The forearm of a robot is rolled by a 100 W motor through an HTD 3M belt 6 mm wide, and this is the small pulley on the motor. Taking the motor's face as datum, its 8 mm shaft has a 10 mm shoulder that ends at 2.8 mm, a 3 mm key 8 mm long, and a tip at 24 mm with an M3 thread for a screw and a 12 mm washer. The mounting plate fills the first 6 mm, with a 30 mm hole round the shaft. The belt's middle runs at 14.75 mm, to a 40-tooth pulley 33 mm away that turns 1.6 times slower and guards the belt's edge away from the motor. Expect 0.96 N m at peak and 4,000 rpm. Make 1,000 a year.

The belt runs close to the motor, but the shaft goes on well past it. Teeth 7.5 mm long end at 18.5 mm, while the tip is at 24. A washer could not clamp a pulley that stopped at its teeth, so a 14 mm nose carries on for 6 mm and ends 0.5 mm beyond the shaft. The 12 mm washer fits within its end face.

At the other end a 16 mm hub passes through the mounting plate to the shaft's shoulder. Hub, teeth and nose are then clamped as one column.

A ratio of 1.6 to 40 teeth gives 25 teeth, 23.1 mm across. The single rim is on the motor side, and the belt slips on over the nose. The key sees 0.96 N m at 4 mm radius, 240 N, or 40 MPa on its 5 x 1.2 mm flat side. That suits 6061, which is turned, grooved and broached.

The model, in build123d:

```python
"""Roll motor pulley. Its teeth begin at z = 0, which is 11 mm from the motor's face; z points away from the motor."""

import math
from typing import NamedTuple
from build123d import *

LEAD_IN = 0.5
KEYS = {5: (2, 6), 8: (3, 8), 11: (4, 10), 14: (5, 10), 25: (3, 8), 38: (4, 10)}  # DIN 6885 A, by shaft: side, length; the motors are sold with these, and the two hollow shafts take small ones


class Gear(NamedTuple):
    """A strain-wave unit with its crossed-roller bearing; z runs from the output face to the input. Pairs are (diameter, length).
    A cup unit's output is its flexspline. A hat unit's flexspline is fast to the case by its brim, and the output is the circular spline, which is also the bearing's inner ring."""
    size: int
    ratio: int
    output: tuple
    body: tuple
    flange: tuple
    pilot: tuple
    spline: float
    flange_screws: tuple  # count, circle, thread, first angle
    output_screws: tuple
    bore: float
    shaft: tuple
    grams: int
    hat: bool = False

    @property
    def seat(self):
        return self.body[1] + self.flange[1]

    @property
    def members(self):
        """The case, then the output."""
        return ("flexspline", "circular spline") if self.hat else ("circular spline", "flexspline")


class Motor(NamedTuple):
    """An AC servo motor with brake and absolute encoder; the shaft points along z from the flange face."""
    watts: int
    side: float
    length: float
    flange: float
    pilot: tuple
    circle: float
    screw: float
    shaft: tuple
    end_screw: float
    grams: int


class Belt(NamedTuple):
    """A toothed belt stage, HTD 3M."""
    motor_teeth: int
    gear_teeth: int
    centres: float
    width: float


GEARS = {
    "waist": Gear(25, 80, (80, 16), (100, 26), (120, 10), (67, 4.5), 62, (12, 110, 5, 15), (8, 62, 6, 22.5), 29, (38, 70), 2100),  # on an 84 roller circle, for 250 N m of tilt
    "shoulder": Gear(25, 160, (76, 14), (86, 26), (107, 10), (67, 3), 62, (8, 96, 5, 22.5), (16, 69, 4, 11.25), 62.1, (20, 45), 1100, True),  # all that turns with the arm lies outboard of the feeder box
    "elbow": Gear(20, 120, (56, 13), (72, 24), (93, 10), (56, 3), 50, (8, 82, 4, 22.5), (8, 32, 6, 0), 14, (14, 42.5), 980),
    "roll": Gear(17, 50, (50, 12), (63, 29), (79, 8), (48, 3), 43, (6, 71, 4, 0), (6, 34, 4, 0), 19, (25, 65), 800),
    "bend": Gear(14, 100, (36, 7), (42, 9), (55, 8), (38, 4.5), 34, (6, 49, 3, 0), (6, 24, 3, 0), 10, (5, 31), 270),  # a flat special; its input bearings lie in the output hub and the cover
    "twist": Gear(14, 50, (36, 7), (42, 9), (55, 8), (38, 2), 34, (6, 49, 3, 0), (4, 12, 4, 0), 5, (9, 23.5), 230),
}
MOTOR_400 = Motor(400, 60, 110, 6, (50, 3), 70, 4, (14, 24), 5, 1800)
MOTOR_200 = Motor(200, 60, 92, 6, (50, 3), 70, 4, (11, 24), 4, 1400)
MOTOR_100 = Motor(100, 40, 96, 6, (30, 2.5), 46, 4, (8, 24), 3, 700)
MOTOR_33 = Motor(33, 25, 76, 5, (20, 2), 28, 2.5, (5, 11), 2, 260)
MOTORS = {"waist": MOTOR_400, "shoulder": MOTOR_200, "elbow": MOTOR_100, "roll": MOTOR_100, "bend": MOTOR_33, "twist": MOTOR_33}
BELTS = {"waist": Belt(36, 54, 48.7, 9), "roll": Belt(25, 40, 33, 6), "bend": Belt(24, 24, 114, 6)}
BELT_PITCH = 3
BELT_CORD = 0.38
BELT_FLOAT = 1.5
GROOVE_R, GROOVE_DEPTH, TOOTH_R, PULLEY_RIM, RIM_FLARE = 1, 1.2, 0.3, 1.5, 0.4
PULLEY_Z = {"waist": 53, "roll": 53, "bend": 22}  # the shoulder of the reducer's shaft
BELT_Z = {axis: z + PULLEY_RIM * (axis != "bend") for axis, z in PULLEY_Z.items()}  # where the teeth begin
END_WASHERS, END_GAP = {"waist": (5.3, 20, 1.5), "roll": (3.2, 12, 1), "bend": (2.2, 7, 0.8)}, 0.5  # an end screw clamps the motor's pulley, which stands this far beyond the shaft
MOTOR_Z = {"waist": 80, "shoulder": 49, "elbow": 46, "roll": 73, "bend": 16, "twist": 26}  # the motor's face, along its gear's axis


def polar(radius, angle):
    return radius * math.cos(math.radians(angle)), radius * math.sin(math.radians(angle))


UP = (0, 0, 1)
FLIP = Rot(180, 0, 0)
CUT = Mode.SUBTRACT


def broken(outline, size=LEAD_IN):
    """An anticlockwise (r, z) outline with a lead-in chamfer on each square outside corner; a third number is that corner's own chamfer."""
    out = []
    for k, point in enumerate(outline):
        here = Vector(point[:2])
        back, on = ((Vector(other[:2]) - here).normalized() for other in (outline[k - 1], outline[(k + 1) % len(outline)]))
        leg = point[2] if len(point) > 2 else size
        sharp = here.X > 0 and leg and on.cross(back).Z > 0.99
        out += [(v.X, v.Y) for v in ((here + back * leg, here + on * leg) if sharp else (here,))]
    return out


def turned(outline, at=Location(), mode=Mode.ADD):
    """Revolves an (r, z) outline about the z axis of at."""
    with BuildSketch(Plane(at * Plane.XZ.location)) as section:
        Polygon(*outline, align=None)
    revolve(section.sketch, Axis(at), mode=mode)


def slab(size, z0, z1, at=Location(), radius=0, taper=0, mode=Mode.ADD):
    """A rectangle with rounded corners, drawn from z0 to z1."""
    with BuildSketch(Plane(at * Pos(0, 0, z0) * (FLIP if z1 < z0 else Location()))) as plan:
        RectangleRounded(*size, radius) if radius else Rectangle(*size)
    extrude(plan.sketch, abs(z1 - z0), taper=taper, mode=mode)


def keyway_top(shaft):
    return shaft / 2 + 0.4 * KEYS[shaft][0] + 0.2


def keyway(shaft, z0, z1):
    slab((keyway_top(shaft), KEYS[shaft][0]), z0, z1, Pos(keyway_top(shaft) / 2, 0), mode=CUT)


def pulley_radius(teeth):
    return teeth * BELT_PITCH / (2 * math.pi) - BELT_CORD


def shaft_shoulder(motor):
    return motor.pilot[1] + 0.3


def pinion_z(axis):
    """From a motor's face to the teeth of its pulley."""
    return abs(MOTOR_Z[axis] - BELT_Z[axis] - (BELTS[axis].width + BELT_FLOAT) * (axis != "bend"))


def pulley_sizes(axis, on_motor):
    """Teeth, bore, toothed length and the hub that reaches back to the shaft's shoulder."""
    belt, motor = BELTS[axis], MOTORS[axis]
    if on_motor:
        return belt.motor_teeth, motor.shaft[0], belt.width + BELT_FLOAT, round(pinion_z(axis) - PULLEY_RIM - shaft_shoulder(motor), 1)
    return belt.gear_teeth, GEARS[axis].shaft[0], belt.width + BELT_FLOAT, 0


def pulley_outline(axis, on_motor):
    """A motor's pulley has a nose or a recess for its end washer; the bend reducer's has a recess for its circlip."""
    teeth, bore, face, hub = pulley_sizes(axis, on_motor)
    r, back, boss = pulley_radius(teeth), -PULLEY_RIM, bore / 2 + 4
    rear, front = [(bore / 2, back)], [(bore / 2, face)]
    if on_motor:
        nose, end = END_WASHERS[axis][1] / 2 + 1, MOTORS[axis].shaft[1] + END_GAP - pinion_z(axis)
        rear, front = [(bore / 2, back - hub), (boss, back - hub), (boss, back)], [(nose, face), (nose, end), (bore / 2, end)]
    elif axis == "bend":
        rear = [(bore / 2, 0), (boss, 0), (boss, back)]
    return broken([*rear, (r + 2, back), (r + 2, -RIM_FLARE), (r, 0), (r, face, LEAD_IN), *front], 0.3)


def tooth_tip(teeth):
    """The centres of a groove on the x axis and of the rounded tooth tip beside it."""
    r = pulley_radius(teeth)
    groove, tip, apart = r - GROOVE_DEPTH + GROOVE_R, r - TOOTH_R, GROOVE_R + TOOTH_R
    return Vector(groove, 0), Vector(polar(tip, math.degrees(math.acos((groove ** 2 + tip ** 2 - apart ** 2) / (2 * groove * tip)))))


axis = "roll"
on_motor = True

teeth, bore, face, hub = pulley_sizes(axis, on_motor)
r, (centre, tip) = pulley_radius(teeth), tooth_tip(teeth)
crest, flank = tip.normalized() * r, centre + (tip - centre).normalized() * GROOVE_R
with BuildSketch() as groove:
    with BuildLine():
        RadiusArc((r - GROOVE_DEPTH, 0), flank, GROOVE_R)
        RadiusArc(flank, crest, -TOOTH_R)
        Polyline(crest, (r + 1, crest.Y), (r + 1, 0))
        mirror(about=Plane.XZ)
    make_face()
with BuildPart() as wheel:
    turned(pulley_outline(axis, on_motor))
    with BuildSketch():
        with PolarLocations(0, teeth):
            add(groove.sketch)
    extrude(amount=face, dir=UP, mode=CUT)
    keyway(bore, -PULLEY_RIM - hub, wheel.part.bounding_box().max.Z)

result = wheel.part
```
